This is the right-hand lens of cheap, unpowered screen glasses. It must stay in a closed plastic rim without glue and be fitted from the front by thumb.

The datum is the middle of the rim's opening as seen from the front, level with the foremost point of the front's spherical face, with x away from the nose, y back and z up. Seen straight on, the opening is a smooth closed curve through (-25.8,8.2) (-23.4,15) (-14.6,19.1) (-5.5,20.5) (3.5,20.9) (12.7,20.3) (19,18.7) (24.6,13.6) (26,6) (24.4,-7) (19.2,-16.2) (11,-20.1) (0.8,-20.9) (-8.4,-20) (-15.8,-17.2) (-20.6,-12.5) (-24.8,-0.3). The groove is a V 0.5 mm deep, with flanks at 60 degrees in front and 49 behind from the lens's plane. Its root follows a sphere of radius 257.8 mm centred at (-35.4,260,0).

Power must be zero within 0.12 dioptre, with some blue light taken out. It is wiped daily. Both lenses together may weigh 10 g. Yearly need: 200,000.

Zero power on a curved rim calls for a shell of even thickness. Both faces share the groove's centre, with radii of 258.7 and 256.9 mm, which leaves about -0.01 dioptre at an index of 1.586.

Polycarbonate 1.8 mm thick weighs about 4 g a lens; glass would weigh over 8 and break the limit for the pair. The resin carries the blue absorber, and a hard coat takes the wiping.

The lens is edged from a moulded 58 x 46 mm blank, so gate and parting line go with the waste. The edge repeats the groove's V but stands 0.05 mm larger all round, which keeps the rim taut without glue. A land 0.2 mm wide blunts the tip by 0.07 mm, so it stays clear of the groove's root and the flanks do the gripping. The back flank also serves as the lead-in when the lens is thumbed home.

CAD program (FreeCAD, mm):

```python
"""Right lens, about its own axis: the origin lies 2.42 mm behind the brief's datum, and x and y are turned 7.8 degrees about z, so that y leans toward the nose as it runs back."""

import FreeCAD as App
import Part
from FreeCAD import Vector
from math import asin, cos, degrees, radians, sin, sqrt, tan

EYE_X = 35.4
EYE = [(-25.8, 8.2), (-23.4, 15), (-14.6, 19.1), (-5.5, 20.5), (3.5, 20.9), (12.7, 20.3), (19, 18.7), (24.6, 13.6), (26, 6),
       (24.4, -7), (19.2, -16.2), (11, -20.1), (0.8, -20.9), (-8.4, -20), (-15.8, -17.2), (-20.6, -12.5), (-24.8, -0.3)]
FACE_R = 260  # front, back and lenses lie on spheres about one centre
RIM_DEPTH = 4
LENS_T, LENS_DEPTH = 1.8, 2.2  # thickness, and its middle behind the rim's face
BLANK_W, BLANK_H, BLANK_R = 58, 46, 16  # the blank that either lens is edged from
GROOVE, FRONT_FLANK, BACK_FLANK, BEVEL_LAND = 0.5, 60, 49, 0.2  # the opticians' V groove and bevel of 109 degrees, steeper toward the eye
LENS_GRIP = 0.05  # the bevel is so much larger than the groove all round, and keeps the rim taut
TRACE_POINTS = 48  # round the lens
LUG_BACK = 15
WRAP = degrees(asin(EYE_X / FACE_R))
LENS_AXIS = Vector(-sin(radians(WRAP)), cos(radians(WRAP)), 0)


def on_ball(x, z, depth=0):
    return Vector(x, FACE_R - sqrt((FACE_R - depth) ** 2 - (x + EYE_X) ** 2 - z ** 2), z)


eye_curve = Part.BSplineCurve()
eye_curve.interpolate(Points=[Vector(x, 0, z) for x, z in EYE], PeriodicFlag=True)
OPENING = eye_curve.toShape()
LENS_CROWN = on_ball(0, 0)
LENS_SEAT = App.Placement(LENS_CROWN, App.Rotation(Vector(0, 0, 1), WRAP))


def groove_root(u, inset=0):
    """The point of the groove's root at u (0 to 1) round the opening, drawn in by inset."""
    param = OPENING.getParameterByLength(u * OPENING.Length)
    along = OPENING.tangentAt(param)
    root = OPENING.valueAt(param) + along.cross(Vector(0, 1, 0)) * GROOVE
    return on_ball(root.x, root.z, LENS_DEPTH) - along.cross(LENS_AXIS).normalize() * inset


def bevel(land=0, grip=0):
    """A plug through the opening, with the V ridge that lens and groove share."""
    front, back = -tan(radians(FRONT_FLANK)), tan(radians(BACK_FLANK))
    inset, tip = 2 * GROOVE, land / (back - front)

    def ring(spots):
        curve = Part.BSplineCurve()
        curve.interpolate(Points=spots, PeriodicFlag=True, Parameters=[float(k) for k in range(len(spots) + 1)])
        return Part.Wire([curve.toShape()])

    steps = [(k + 0.5) / TRACE_POINTS for k in range(TRACE_POINTS)]
    section = sorted({(slope * down, down) for slope in (front, back) for down in (tip, inset)})
    ridge = [ring([groove_root(u, down - grip) + LENS_AXIS * h for u in steps]) for h, down in section]
    first, last = [ring([Vector(p.x, y, p.z) for p in [groove_root(u, inset - grip) for u in steps]]) for y in (-1, LUG_BACK)]
    return Part.makeLoft([first, *ridge, last], True, True)


def lens_blank():
    """An unpowered shell about the lens's own axis."""
    centre = Vector(0, FACE_R, 0)
    block = Part.makeBox(BLANK_W, 2 * RIM_DEPTH, BLANK_H, Vector(-BLANK_W / 2, 0, -BLANK_H / 2))
    block = block.makeFillet(BLANK_R, [e for e in block.Edges if e.BoundBox.YLength > RIM_DEPTH])
    front = Part.makeSphere(FACE_R - (LENS_DEPTH - LENS_T / 2), centre)
    back = Part.makeSphere(FACE_R - (LENS_DEPTH + LENS_T / 2), centre)
    return block.common(front).cut(back)


def make_right_lens():
    plug = bevel(BEVEL_LAND, LENS_GRIP)
    plug.Placement = LENS_SEAT.inverse()
    return lens_blank().common(plug)


result = make_right_lens()
Part.show(result)
```
